Two tie rods keep a robot's tool level, and this lever links them at the elbow. Take the elbow axis as centre and count depth outward from the rods' common plane.

- Rear rod pin: radius 215 mm at 159° from straight ahead. Front pin: radius 176 at 40.5°. Each has a 43 mm flange seated at depth 23, a 16 mm spigot 6 long and four M4 screws on a 32 circle.
- Pivot: two taper bearing cups, 47 mm outside, their backs at depths 42.5 and 48.5, facing each other. Keep the gap open inside 41 mm.
- The axle and its nut reach out to depth 71. There a 62 mm cap closes the outer end with four M3 screws on a 54 circle.
- The arm swings past. Keep free: 83 mm round a point 118 behind and 12 below the axis, to depth 58; and 58 mm round 165 behind and 8 below, to depth 63.
- Rod forces up to 1.5 kN. It rides on the arm, so keep it light. 300 a year.

Three bosses on a light plate suit an A356 sand casting. I join them as a triangle, so the web ties both pins to the hub and to each other. Parted along the web, it needs no cores.

The rods pull in a plane well behind the web, which twists it. The web therefore starts 23 mm thick, with a shallow pocket outside. Two reliefs on the inner side let the arm pass. They leave 4.5 mm at the thinnest places: at the rear edge, and where the shallower one lies behind the pocket.

The hub is 68 mm across and 40 long. Its bore runs straight through at 46.96 mm, a press for both cups, and is cut in one clamping, so the cups line up. A shoulder between them would prevent that. Each cup rests on a circlip instead, without lugs, which keeps the gap open.

The pin bosses stand up to depth 23 and are faced together.

The part in CadQuery (millimetres):

```python
"""Bell crank, about the elbow axis: x looks ahead and z up. The rods' plane is y = -114, and depth counts from there toward -y."""

import math
import cadquery as cq


def polar(radius, angle, about=(0, 0)):
    return (about[0] + radius * math.cos(math.radians(angle)), about[1] + radius * math.sin(math.radians(angle)))


def ring(circle, count, start=0, about=(0, 0)):
    return [polar(circle / 2, start + 360 * k / count, about) for k in range(count)]


ROD_Y = -114  # the plane of both tie rods
REAR_PIN = polar(215, 159)  # from the elbow axis to the rear rod's pin
FRONT_PIN = polar(176, 40.5)  # from the elbow axis to the front rod's pin
DRAFT = 1.1
LEAD = 0.5
DRILL_POINT, GRIP = 140, 0.04  # a drill's point, and the interference of a ring pressed into aluminium
PITCH = {3: 0.5, 4: 0.7}
CRANK_OUTER, CRANK_INNER, CRANK_HUB, CRANK_FACE, CRANK_BACK, CRANK_POCKET = -182, -159, 68, -185, -145, 4.5
CRANK_WEB, CRANK_PARTING = -173, -177.5
CRANK_RELIEFS = [((-118, -12), 190, CRANK_WEB), ((-165, -8), 134, CRANK_PARTING)]  # the arm swings through the first, and its edge into the second when it runs on past its stop
CRANK_SAG, CRANK_RIB = (12, 12, 5), 70  # how hollow its rear, upper and front edges are, and the radius of its rib
PIN_BOSS = 45
PIN_FLANGE_THICK = 10
PIN_SHOULDER = 2.5
PIN_PILOT = 16
PIN_SCREWS = ring(32, 4)
CRANK_CAP_SCREWS = ring(54, 4)
CIRCLIP = 1.75
CIRCLIP_GROOVE = (49.5, 1.85)
CAGE_ROOM = 3  # what a 32005 needs behind its cup
CRANK_SHOULDER_Y = -156.5
BALL_WIDTH = 21
PIN_SEAT = BALL_WIDTH / 2 + PIN_SHOULDER + PIN_FLANGE_THICK  # from the rod's plane to the face that carries its pin
BEARING_OUTSIDE = 47


def drill_point(d):
    return d / 2 / math.tan(math.radians(DRILL_POINT / 2))


def turned(*outline):
    """The solid that an outline of (radius, y) sweeps about Y."""
    return cq.Workplane("XY").polyline(outline).close().revolve(360, (0, 0, 0), (0, 1, 0))


def tapped(size, depth, level, inward):
    """A blind tapped hole on the Y axis, from its mouth at level; inward is 1 toward +y and -1 toward -y."""
    pitch = PITCH[size]
    drill, deep = round(size - pitch, 1), depth + 3 * pitch
    outline = [
        (0, 0),
        (size / 2, 0),
        (size / 2, depth),
        (drill / 2, depth),
        (drill / 2, deep),
        (0, deep + drill_point(drill)),
    ]
    return turned(*[(r, level + inward * d) for r, d in outline])


def drafted(sketch, start, end, angle=DRAFT):
    """A sketch, drawn on x and z, extruded along Y from start to end, and narrowing by the draft as it goes."""
    return cq.Workplane("XZ", origin=(0, start, 0)).placeSketch(sketch).extrude(start - end, taper=angle)


def discs(diameter, *points):
    return cq.Sketch().push(points or [(0, 0)]).circle(diameter / 2).reset()


def hollow_edge(a, a_size, b, b_size, radius):
    """The hollow arc that touches circle a and circle b, to the right of the way from a to b: its start, middle and end."""
    span, far_a, far_b = math.dist(a, b), radius + a_size / 2, radius + b_size / 2
    heading = math.degrees(math.atan2(b[1] - a[1], b[0] - a[0]) - math.acos((far_a**2 + span**2 - far_b**2) / (2 * far_a * span)))
    centre = cq.Vector(polar(far_a, heading, a))
    toward = [(cq.Vector(p) - centre).normalized() for p in (a, b)]
    return [centre + way.normalized() * radius for way in (toward[0], toward[0] + toward[1], toward[1])]


def webbed(circles, radii):
    """Circles (centre, diameter), listed anticlockwise, joined by hollow arcs."""
    edges = [hollow_edge(*a, *b, r) for a, b, r in zip(circles, circles[1:] + circles[:1], radii)]
    outline = cq.Workplane("XY").moveTo(edges[-1][0].x, edges[-1][0].y)
    for before, after in zip(edges[-1:] + edges, edges):
        outline = outline.threePointArc(before[1], before[2]).tangentArcPoint(after[0], relative=False)
    return cq.Sketch().face(outline.close().val())


CRANK_PIN_Y = ROD_Y - PIN_SEAT

eyes = [((0, 0), CRANK_HUB), (FRONT_PIN, PIN_BOSS + 1), (REAR_PIN, PIN_BOSS + 1)]
hollows = [math.dist(a[0], b[0]) ** 2 / (8 * sag) for a, b, sag in zip(eyes, eyes[1:] + eyes[:1], CRANK_SAG[::-1])]
outline = webbed([(at, size + 1) for at, size in eyes], hollows)

crank = drafted(outline, CRANK_PARTING, CRANK_OUTER, 2).faces("<Y").edges().fillet(4)
crank = crank.union(drafted(outline, CRANK_PARTING, CRANK_INNER, 2))
for at, size, floor in CRANK_RELIEFS:
    crank = crank.cut(drafted(discs(size, at), CRANK_INNER + 1, floor, 20))

pocket_outline = (
    cq.Workplane("XY")
    .moveTo(126, 106)
    .sagittaArc((-156, 77), 8)
    .sagittaArc((0, -12), 7)
    .sagittaArc((126, 106), 3)
    .close()
)
pocket = cq.Sketch().face(pocket_outline.val()).vertices().fillet(5).reset()
rib_y = CRANK_OUTER + CRANK_RIB + 0.5
rib = (
    cq.Workplane("XY", origin=(0, rib_y, 0))
    .circle(CRANK_RIB)
    .extrude(110)
    .rotate((0, rib_y, 0), (0, rib_y + 1, 0), -3)
)
crank = crank.cut(drafted(pocket, CRANK_OUTER - 1, CRANK_OUTER + CRANK_POCKET, 30).cut(rib))

# hub and pin bosses
crank = (
    crank.union(drafted(discs(CRANK_HUB), CRANK_PARTING, CRANK_FACE))
    .union(drafted(discs(CRANK_HUB), CRANK_PARTING, CRANK_BACK, 2))
    .union(drafted(discs(PIN_BOSS, FRONT_PIN, REAR_PIN), CRANK_INNER, CRANK_PIN_Y))
)

# bearing bore, with its circlip grooves
CRANK_BORE, OUTER_CUP_Y = BEARING_OUTSIDE - GRIP, CRANK_SHOULDER_Y - 2 * CAGE_ROOM
bore_r, groove_r = CRANK_BORE / 2, CIRCLIP_GROOVE[0] / 2
grooves = []
for level in (OUTER_CUP_Y + CIRCLIP - CIRCLIP_GROOVE[1], CRANK_SHOULDER_Y - CIRCLIP):
    near, far = level - 0.01, level + CIRCLIP_GROOVE[1]
    grooves += [(bore_r, near), (groove_r, near), (groove_r, far), (bore_r, far)]
crank = crank.cut(
    turned(
        (0, CRANK_FACE),
        (bore_r + LEAD, CRANK_FACE),
        (bore_r, CRANK_FACE + LEAD),
        *grooves,
        (bore_r, CRANK_BACK - LEAD),
        (bore_r + LEAD, CRANK_BACK),
        (0, CRANK_BACK),
    )
)

# cap screws
cap_screw = tapped(3, 8, CRANK_FACE, 1)
for x, z in CRANK_CAP_SCREWS:
    crank = crank.cut(cap_screw.translate((x, 0, z)))

# pin pilots and pin screws
pilot = turned(
    (0, CRANK_PIN_Y),
    (PIN_PILOT / 2 + LEAD, CRANK_PIN_Y),
    (PIN_PILOT / 2, CRANK_PIN_Y - LEAD),
    (PIN_PILOT / 2, CRANK_PIN_Y - 7),
    (0, CRANK_PIN_Y - 7),
)
pin_screw = tapped(4, 12, CRANK_PIN_Y, -1)
for pin_x, pin_z in (FRONT_PIN, REAR_PIN):
    crank = crank.cut(pilot.translate((pin_x, 0, pin_z)))
    for x, z in PIN_SCREWS:
        crank = crank.cut(pin_screw.translate((pin_x + x, 0, pin_z + z)))

result = crank
```
